To level a shower drain, the installer turns four of these by hand, each one raising or lowering a corner. It runs on a post with a 16 mm thread: 3 mm pitch, 13.6 mm root, 30° flanks and two flats along it. Once this part is on, the post's end is heat-staked to a plain 16 mm head, 3 mm high, which stops this part at the top of its travel. It carries the channel by a sleeve that opens downward. From the underside of this part, the sleeve's mouth is at 12 mm, its bore narrows from 22 to 21.2 mm, and an inner shoulder with a 19.2 mm hole lies between 33 and 35.5 mm. Above that the bore is at least 21.2 mm. The sleeve must turn freely and be carried both ways, 600 N down and 200 N up. The next post is 65 mm away. Wet mortar is about. The need is 120,000 a year, and threads are not cut after moulding.

Nut, thrust bearing and knob can be one moulding. Acetal slides well on other plastics and springs well, so it suits all three.

The knob is 40 mm across with twelve shallow flutes, which leaves 25 mm to its neighbour for fingers. A 21 mm hub rises 33 mm to the shoulder, and its top pushes the sleeve up. Two fingers pass through the shoulder's hole, and their barbs stand 0.7 mm over its edge with 0.3 mm of play. Bending them in strains the root by about 1.5 x 3.8 x 0.7 / 16² = 1.6%, safe for acetal. They are split down to 20 mm for that. Fingers 8 mm wide would hold an estimated 190 N and just miss the 200 N, so these are 10 mm wide, in 13 mm slots, and hold about 190 x 10 / 8 = 240 N.

The thread is a little under one turn, because two straight pins can then meet along it and draw without unscrewing. Clear of the flats, about 31 mm² of flank bears on the post: 19 MPa at 600 N.

CAD program (FreeCAD, mm):

```python
"""Wheel. A nut on the post. The top of its hub carries the sleeve, and two barbed fingers hold the sleeve down."""

import FreeCAD as App
import Part
from FreeCAD import Vector
from math import radians, tan

DRAFT, FINE_DRAFT = 1, 0.5
SLOPE, FINE_SLOPE = tan(radians(DRAFT)), tan(radians(FINE_DRAFT))
WALL, PLAY = 2.5, 0.2
THREAD_D, PITCH, THREAD_DEPTH, FLANK, NUT_LAND = 16, 3, 1.2, 30, 0.7  # self-locking, lead angle under 4 degrees
WHEEL_D = 40
WHEEL_T = 4
HUB_D = 21
LOBES = 12
FLUTE_D = 9
FLUTE_DEPTH = 1
HUB_H, HUB_PLAY, NUT_Z, NUT_TURN = 33, 0.3, 5 * PITCH, 0.95  # the hub runs on inside the sleeve
EYE_R, FINGER_Z, FINGER_W, FINGER_GAP, FINGER_BARB, FINGER_NOSE = 9.6, 20, 10, 1.5, 0.7, 3.5
ROOT_R = THREAD_D / 2 - THREAD_DEPTH
ORIGIN, UP = Vector(0, 0, 0), Vector(0, 0, 1)


def section(points):
    """A closed outline."""
    return Part.makePolygon([Vector(x, 0, z) for x, z in points + points[:1]])


def turned(points):
    """A section of (radius, z) points, run round the z axis."""
    # The seam lies along y, clear of the fingers
    return Part.Face(section(points)).rotated(ORIGIN, UP, 90).revolve(ORIGIN, UP, 360)


def thread_turn(tip, back, land, turns=1):
    """A turn of a groove or a ridge, from z = 0; it is land wide at the radius tip, and widens to the radius back."""
    wide = land + 2 * (back - tip) * tan(radians(FLANK))
    profile = section([(tip, -land / 2), (back, -wide / 2), (back, wide / 2), (tip, land / 2)])
    helix = Part.makeHelix(PITCH, turns * PITCH, tip)
    return Part.Wire(helix).makePipeShell([profile], True, True)


lean, neck, barb = HUB_H / 2 * FINE_SLOPE, EYE_R - PLAY, HUB_H + WALL + HUB_PLAY
bore, waist, top = THREAD_D / 2 + PLAY, NUT_Z + PITCH / 2, barb + FINGER_NOSE

fingers = turned([
    (0, FINGER_Z), (neck + 0.3, FINGER_Z), (neck, HUB_H - 1), (neck, barb), (EYE_R + FINGER_BARB, barb),
    (EYE_R + FINGER_BARB, barb + 1), (neck - PLAY / 2, top), (0, top),
]).common(Part.makeBox(HUB_D, FINGER_W, top, Vector(-HUB_D / 2, -FINGER_W / 2, 0)))

# One turn leaves a straight mould; its flat end meets the post's head
thread = (
    thread_turn(ROOT_R + PLAY, bore + PLAY, NUT_LAND, NUT_TURN)
    .translated(Vector(0, 0, NUT_Z))
    .common(Part.makeCylinder(WHEEL_D / 2, NUT_Z + PITCH))
)

flute = Part.makeCone(
    FLUTE_D / 2, FLUTE_D / 2 + WHEEL_T * SLOPE, WHEEL_T, Vector((WHEEL_D + FLUTE_D) / 2 - FLUTE_DEPTH, 0, 0)
)
flutes = [flute.rotated(ORIGIN, UP, i * 360 / LOBES) for i in range(LOBES)]
hub = Part.makeCone(HUB_D / 2 + lean, HUB_D / 2 - lean, HUB_H)
slot_w = FINGER_W + 2 * FINGER_GAP
slot = Part.makeBox(WHEEL_D, slot_w, HUB_H, Vector(-WHEEL_D / 2, -slot_w / 2, FINGER_Z))
hollow = turned([
    (0, 0), (bore + waist * FINE_SLOPE, 0), (bore, waist), (bore + (top - waist) * FINE_SLOPE, top), (0, top),
])

wheel = Part.makeCone(WHEEL_D / 2, WHEEL_D / 2 - WHEEL_T * SLOPE, WHEEL_T)
wheel = wheel.cut(flutes).rotated(ORIGIN, UP, 180 / LOBES)
wheel = wheel.fuse(hub).removeSplitter()
foot = min(wheel.Edges, key=lambda edge: edge.CenterOfMass.distanceToPoint(Vector(0, 0, WHEEL_T)))
wheel = wheel.makeFillet(1, [foot])
wheel = wheel.cut(slot).fuse(fingers).removeSplitter()
wheel = wheel.cut(hollow).fuse(thread).removeSplitter()

result = wheel
Part.show(result)
```
